Background: the output member of a planetary gearbox in a robot vacuum cleaner's wheel. It carries three planets and turns the wheel. Heights run outward along the axis from the housing's seam, in mm.

- Planets: bore 3.1, from 7 to 10.4, on a radius of 9. A washer keeps them from leaving inward.
- The sun also ends at 10.4. Sun and planets have gate marks 1.2 across and up to 0.5 high on their outer faces, at radii 2.5 and 3.2 from their own centres.
- Housing: ring gear 27.1 inside, end wall at 12.4, then a bearing bore that narrows from 8.2 to 8.0 at its outer end, at 21.3.
- A loose 3 mm steel pin on the axis, ending at 18, is the inner bearing.
- The wheel hub has a hexagon socket from 21.5 to 29, which narrows from 6.5 to 6.34, and is held by a 2.6 tapping screw.
- Torque 0.08 N·m, 0.33 at the limit; 90 rpm, greased.
- 200,000 a year.

Planet pins, plate, journal and hexagon are one moulding, so nothing has to be pressed together or lined up. Glass-filled PBT keeps the pins straight under load and runs well in grease.

At 0.33 N·m each pin takes 0.33 / (3 × 0.009) = 12 N, acting 1.9 mm from the plate. On a 3 mm pin that is 9 MPa, so plastic pins will do. The hexagon is 6.4 mm across flats at the journal and 6.24 at its end. Counted as a 6.2 mm circle it sees 7 MPa in torsion.

The plate is 25 mm across and 1.6 thick, which leaves 0.2 mm to the end wall. Its inner face is set back by 0.5 mm where the gate marks of sun and planets circle, and a shoulder of 4.2 mm stays round each pin for the planet to run on. The journal is 8 mm at the plate and narrows to 7.8 with its bore, so the play stays at 0.2 mm. The steel pin enters it to a height of 18 and the screw's pilot stops at 19.5, so a floor of 1.5 mm shuts the pin in.

The model, in FreeCAD:

```python
"""Carrier."""

import math

import FreeCAD as App
import Part
from FreeCAD import Vector

THIN = 1.6
LEAST_DRAFT = 0.6
PIN_GATE_D, GATE_RELIEF = 1.2, 0.5  # a face that runs past a gate is set back from its vestige
PILOT_D = 2.05
GEAR_MODULE = 0.5
SUN_TEETH = 16
PLANET_TEETH = 20
PLANETS = 3
ORBIT_R = GEAR_MODULE * (SUN_TEETH + PLANET_TEETH) / 2
PLANET_Z = 7
CARRIER_Z = 10.6
CARRIER_R = 12.5
SUN_GATE_R, PLANET_GATE_R, PIN_SHOULDER_D = 2.5, 3.2, 4.2
PIN_D = 3
AXLE_PIN_L = 30
AXLE_PIN_Z = -12
JOURNAL_D, JOURNAL_END, HEX_AF, HEX_END = 8, 21.5, 6.4, 29


def sin(angle):
    return math.sin(math.radians(angle))


def cos(angle):
    return math.cos(math.radians(angle))


def polar(radius, angle):
    return radius * cos(angle), radius * sin(angle)


def disc(diameter, start, end, centre=(0, 0)):
    """A cylinder from one height up to another."""
    return Part.makeCylinder(diameter / 2, end - start, Vector(*centre, start))


def hexagon(across_flats, z):
    corner_r = across_flats / 2 / cos(30)
    points = [Vector(*polar(corner_r, 60 * k), z) for k in range(6)]
    return Part.makePolygon(points + points[:1])


def narrowing(height):
    """What the draft takes off each side over this height."""
    return height * math.tan(math.radians(LEAST_DRAFT))


def edges_at(shape, z):
    return [edge for edge in shape.Edges if abs(edge.CenterOfMass.z - z) < 1e-3]


def gate_sweep(radius):
    """The diameter of the relief for a pin gate that circles at this radius."""
    return 2 * (radius + GATE_RELIEF) + PIN_GATE_D


plate_top, pins = CARRIER_Z + THIN, [polar(ORBIT_R, 90 + 360 * k / PLANETS) for k in range(PLANETS)]
carrier = disc(2 * CARRIER_R, CARRIER_Z, plate_top)

# for the gates of sun and planets
relief_top = CARRIER_Z + GATE_RELIEF
carrier = carrier.cut(disc(gate_sweep(SUN_GATE_R), CARRIER_Z, relief_top))
for pin in pins:
    relief = disc(gate_sweep(PLANET_GATE_R), CARRIER_Z, relief_top, pin)
    carrier = carrier.cut(relief.cut(disc(PIN_SHOULDER_D, CARRIER_Z, relief_top, pin)))

carrier = carrier.multiFuse([disc(PIN_D, PLANET_Z, CARRIER_Z, pin) for pin in pins]).removeSplitter()
carrier = carrier.makeChamfer(0.3, edges_at(carrier, PLANET_Z))

journal_h, hex_h = JOURNAL_END - plate_top, HEX_END - JOURNAL_END
journal = Part.makeCone(JOURNAL_D / 2, JOURNAL_D / 2 - narrowing(journal_h), journal_h, Vector(0, 0, plate_top))
hex_end = Part.makeLoft([hexagon(HEX_AF, JOURNAL_END), hexagon(HEX_AF - 2 * narrowing(hex_h), HEX_END)], True, True)
hex_end = hex_end.makeChamfer(0.3, edges_at(hex_end, HEX_END))
carrier = carrier.multiFuse([journal, hex_end]).removeSplitter()

carrier = carrier.cut(disc(PIN_D + 0.04, CARRIER_Z, AXLE_PIN_Z + AXLE_PIN_L))  # the steel pin lies shut in between this floor and one in the housing's inner half
carrier = carrier.cut(disc(PILOT_D, JOURNAL_END - 2, HEX_END))

result = carrier
Part.show(result)
```
